Design the pin on which a mincer's wooden grip turns. Datum: the face of the crank's eye, z = 0, positive toward the grip.

The eye is aluminium, 18 mm across and 15 mm thick; its hole will be made to suit your pin, which may not stand out of the back. The grip is 98 mm long with an 8.5 mm bore, and its outer end is 12 mm across. It must spin freely, with about 1 mm of end play, and never come off.

In a jam the hand pushes with 150 N across the middle of the grip. The pin gets wet at every wash and can't be dried inside the bore. Assembly has a simple press. The number is 20,000 a year.

A pin that stays wet in its bore should be stainless, so it is 304, cold headed and blackened.

The hand's 150 N acts 49.5 mm from the eye, which makes 7.4 N·m. On an 8 mm shank that is 148 MPa, below the 205 MPa or so at which even soft 304 yields. It also leaves 0.5 mm of play in the grip.

The full shank goes 10 mm into the eye, held by a rolled knurl in a hole 0.1 mm smaller. There a conical shoulder, shaped like the drill's point, stops it. That shoulder fixes the distance from eye to head at 99 mm, and so the grip's 1 mm of end play, provided that the press stops as it seats. It bears on a ring of only 22 mm², where as-cast aluminium, which yields near 100 MPa, starts to give at about 2 kN; pressed harder, the pin sinks in and takes up the play. A 6 mm tenon passes on through the eye and is riveted out to 7.5 mm, flush with the back.

The domed head is 12 mm across, like the grip's end, and 3 mm high.

The part in CadQuery (millimetres):

```python
"""Grip axle."""

import math
import cadquery as cq

EYE_T = 15
GRIP_L = 98
GRIP_PLAY = 0.5
AXLE_D = 8
TENON_D = 6
AXLE_IN = 10
AXLE_CONE = (AXLE_D - TENON_D) / 2 / math.tan(math.radians(59))  # its shoulder follows the drill's point
AXLE_HEAD_D, AXLE_HEAD_H, RIVET_D = 12, 3, 7.5

head, sink = GRIP_L + 2 * GRIP_PLAY, (RIVET_D - TENON_D) / 2

profile = (
    cq.Sketch()
    .polygon([
        (0, -EYE_T),
        (RIVET_D / 2, -EYE_T),
        (TENON_D / 2, sink - EYE_T),
        (TENON_D / 2, -AXLE_IN - AXLE_CONE),
        (AXLE_D / 2, -AXLE_IN),
        (AXLE_D / 2, head),
        (AXLE_HEAD_D / 2, head),
        (AXLE_HEAD_D / 2, head + AXLE_HEAD_H - 0.5),
        (0, head + AXLE_HEAD_H),
        (0, -EYE_T),
    ])
    .vertices(cq.selectors.NearestToPointSelector((AXLE_HEAD_D / 2, head + AXLE_HEAD_H - 0.5, 0)))
    .fillet(2)
)

result = cq.Workplane("XZ").placeSketch(profile).revolve(360, (0, 0, 0), (0, 1, 0))
```
